A robot's claw is worked by a pneumatic cylinder that lies across it. I need the wall that the cylinder pushes against. There are two claws on each robot, which makes 600 walls a year.

The wall stands upright on a steel base plate 140 wide, which belongs to a welded frame. Heights are from that plate. The cylinder is 75.5 square and lies flat against the wall, with its axis at 48 in the middle of the width, and has four M8 threads on a 56.5 square. On top, at 101, lies a removable plate that carries the fingers. It is held to this wall by two M6 screws from above, 55 to each side of the middle, and to a second wall beyond the cylinder in the same way. When the claw grips, the fingers press this plate the way the rod moves, with the cylinder's full force.

The cylinder pushes with 1,870 N and pulls with slightly less, at every grip. The hall is dusty and dry.

The wall takes a modest push between a fixed foot and a screwed top. A flat rectangle of S235, 140 × 101 × 12, does it. It is laser-cut, and S235 welds to the frame without trouble; it is painted with the frame.

The thickness comes from the top edge. The M6 threads go down into it, 12 deep, and 12 mm of plate leaves 3 mm on each side of the thread.

Strength then follows. The cylinder pushes the wall back at its axis, and the plate on top pushes it forward, 53 mm higher. If the second wall took no share, this one would bend with 1,870 N × 0.053 m = 99 N m from the axis down to the foot. Across a pair of screw holes 122 mm of width is left, so the stress is 34 MPa, a seventh of the yield strength of S235.

The cylinder's screws pass through four 9 mm holes from behind. Its push goes straight into the plate, and the screws only work when the claw opens.

CAD program (CadQuery, mm):

```python
"""Rear wall, drawn lying down: y is the height above the base plate, and the cylinder lies against the face at z = 12."""

import cadquery as cq

CLAW_WIDE = 140
WALL_THICK = 12
WALL_HIGH = 101
TAIL = (160, 48)
CYLINDER_SCREWS = 56.5
PITCHES = {6: 1}
CLEAR = {8: 9}
PALM_SCREW_Y = 55
PALM_SCREW = 6
PALM_THREAD_DEPTH = 12

tap_drill = PALM_SCREW - PITCHES[PALM_SCREW]
tap_drill_depth = PALM_THREAD_DEPTH + 3 * PITCHES[PALM_SCREW]

wall = cq.Workplane("XY").box(CLAW_WIDE, WALL_HIGH, WALL_THICK, centered=(True, False, False))

# cylinder screws
wall = (
    wall.faces(">Z")
    .workplane(origin=(0, TAIL[1], WALL_THICK))
    .rarray(CYLINDER_SCREWS, CYLINDER_SCREWS, 2, 2)
    .hole(CLEAR[8])
)

# palm screws: the thread, and the tap drill below it
wall = (
    wall.faces(">Y")
    .workplane(origin=(0, WALL_HIGH, WALL_THICK / 2))
    .pushPoints([(-PALM_SCREW_Y, 0), (PALM_SCREW_Y, 0)])
    .cboreHole(tap_drill, PALM_SCREW, PALM_THREAD_DEPTH, tap_drill_depth)
)

result = wall
```
